- Carries a cable harness down through the oil-filled gearing of a robot's turntable, and keeps the oil out of it.
- All heights run downward from the top face of the rotating column.
- Column: bore 80 H7 from 0 to 25 mm, with a flat of 94 mm diameter round it on top. The sleeve turns with the column.
- Gearing: a 90 mm bore from 27 to 196 mm.
- Fixed base: a lip seal 80 × 100 × 10 from 199 to 209 mm, then an 88 mm passage that ends at 236 mm. The sleeve enters the seal from above.
- Inside: a plastic liner, 70 mm in diameter, is pressed into the top 25 mm.
- Motion: ±185°, at up to 21 rpm. No load but the seal's drag.
- One per robot, 500 robots a year.

Seat and seal both ask for 80 mm outside and the liner asks for 70 inside, so this is a tube with a 5 mm wall. I turn it from C45 tube with a smaller bore and bore that out to 70 mm, to H8 in the top 25 mm. The liner is only 0.1 mm over size there, and a drawn bore can be out by more than that. C45 can be hardened where the lip runs; that track is then ground.

The top 25 mm is 0.1 mm over size. Chilled in liquid nitrogen the sleeve shrinks by about 0.15 mm and drops in. A collar of 88 × 6 mm lands on the column's face and sets the height.

The sleeve ends 241 mm below that face, 32 mm past the seal, so oil that gets by the lip drips off clear of the passage. The seal is met blind when column and base come together. The lower end therefore has a 20° taper that starts at 75.5 mm, so that the edge doesn't turn the lip over.

The part in CadQuery (millimetres):

```python
"""Cable sleeve. Here z runs upward, and the column's top face lies at z = 446."""

import math
import cadquery as cq

LEAD = 0.6  # lead-in chamfer
SEAL_LEAD, SEAL_START = 20, {42: 38.7, 80: 75.5}  # DIN 3760: the taper that leads a lip onto a shaft, and the diameter at which it starts
TIGHT = 0.1  # on a shaft that is pressed in
SLEEVE_D, SLEEVE_BORE, SLEEVE_FROM, SLEEVE_TOP, SLEEVE_GRIP = 80, 70, 205, 446, 25  # outside, bore, z of the lower end, z of the column's top face, length gripped in the column
SLEEVE_COLLAR = (88, 6)
SLEEVE_END = SLEEVE_TOP + SLEEVE_COLLAR[1]

r, bore, collar = SLEEVE_D / 2, SLEEVE_BORE / 2, SLEEVE_COLLAR[0] / 2
grip = r + TIGHT / 2
seal = SEAL_START[SLEEVE_D] / 2
seal_length = (r - seal) / math.tan(math.radians(SEAL_LEAD))

result = (
    cq.Workplane("XZ")
    .polyline([
        # lead-in for the seal
        (seal, SLEEVE_FROM),
        (r, SLEEVE_FROM + seal_length),
        (r, SLEEVE_TOP - SLEEVE_GRIP),
        (grip, SLEEVE_TOP - SLEEVE_GRIP),
        (grip, SLEEVE_TOP),
        (collar, SLEEVE_TOP),
        (collar, SLEEVE_END - LEAD),
        (collar - LEAD, SLEEVE_END),
        (bore + LEAD, SLEEVE_END),
        (bore, SLEEVE_END - LEAD),
        (bore, SLEEVE_FROM + LEAD),
        (bore + LEAD, SLEEVE_FROM),
    ])
    .close()
    .revolve(360, (0, 0), (0, 1))
)
```
